Two gas ports in the top of a steel block feed a fine sensor tube. This base carries the tube and closes the joint. The datum is its underside, midway between the ports; y runs along the flow.

- Ports at y = ±11 mm. Each has a soft nickel ring, 2.8 mm outside and 1.9 mm bore, that lies in a pocket in the block, stands 0.02 to 0.08 mm proud of it and needs about 1.4 kN to crush until the faces meet.
- M4 threads in the block at x = ±7.7 mm, y = 0.
- Tube: 0.7 mm outside, legs at y = ±11 mm, welded gas-tight at the underside.
- Two case halves close round the tube above the base. They need something central to clamp on, with M2 screws at y = ±6 mm, 12.5 mm up.
- Room: 25 mm across; 15 mm from the datum along +y and 21 mm along -y.
- Hydrogen, 10 bar. 4,000 a year.

The screws sit in the middle and the rings 11 mm out, so the base works as a beam. Each ring pushes with 1.4 kN, a moment of about 15 N m. Through the M4 holes, 13 mm of width by 10 mm of thickness gives 217 mm³ and 70 MPa. The ends lift about 2 µm, little beside the crush of the rings.

I mill it from 316L, which welds to the tube, and lap the underside because it is a sealing face. The plan is 22 × 29 mm.

The tube's sockets are 0.75 mm, close enough for a laser weld. A 1.6 mm well, 4 mm deep from the top, shortens that fine hole to about 5.5 mm and leads the tube in. A rib 2 mm wide, 17 mm long and 5 mm high gives the case halves their clamping face, with two 2.4 mm holes for the screws.

CAD program (build123d, mm):

```python
"""Sensor base."""

from build123d import *

M2_CLEAR = 2.4
M4_CLEAR = 4.5
SENSOR_W = 22
SENSOR_L = 29
SENSOR_T = 10
SENSOR_BOLT_X = 7.7
RIB_W, RIB_L, RIB_H = 2, 17, 5
CAPILLARY_SOCKET = 0.75
WELL_D, WELL_DEPTH = 1.6, 4  # leads the capillary into its socket
CAPILLARY_SPAN = 22
SHELL_SCREW_Y, SHELL_SCREW_Z = 6, SENSOR_T + RIB_H / 2
UP, DOWN = (Align.CENTER, Align.CENTER, Align.MIN), (Align.CENTER, Align.CENTER, Align.MAX)


def rod(d, start, end, mode=Mode.ADD):
    with Locations((0, 0, start)):
        Cylinder(d / 2, end - start, align=UP, mode=mode)


def bore(d, start, end):
    rod(d, start, end, Mode.SUBTRACT)


def drilled(d, depth):
    bore(d, -depth, 0)
    with Locations((0, 0, -depth)):
        Cone(0, d / 2, 0.3 * d, align=DOWN, mode=Mode.SUBTRACT)


with BuildPart() as base:
    Box(SENSOR_W, SENSOR_L, SENSOR_T, align=UP)
    Box(RIB_W, RIB_L, SENSOR_T + RIB_H, align=UP)
    with GridLocations(2 * SENSOR_BOLT_X, 0, 2, 1):
        bore(M4_CLEAR, 0, SENSOR_T)
    with GridLocations(0, CAPILLARY_SPAN, 1, 2):
        bore(CAPILLARY_SOCKET, 0, SENSOR_T)
        with Locations((0, 0, SENSOR_T)):
            drilled(WELL_D, WELL_DEPTH)
    with Locations(Location((0, 0, SHELL_SCREW_Z), (0, 90, 0))), GridLocations(0, 2 * SHELL_SCREW_Y, 1, 2):
        bore(M2_CLEAR, -RIB_W, RIB_W)

result = base.part
```
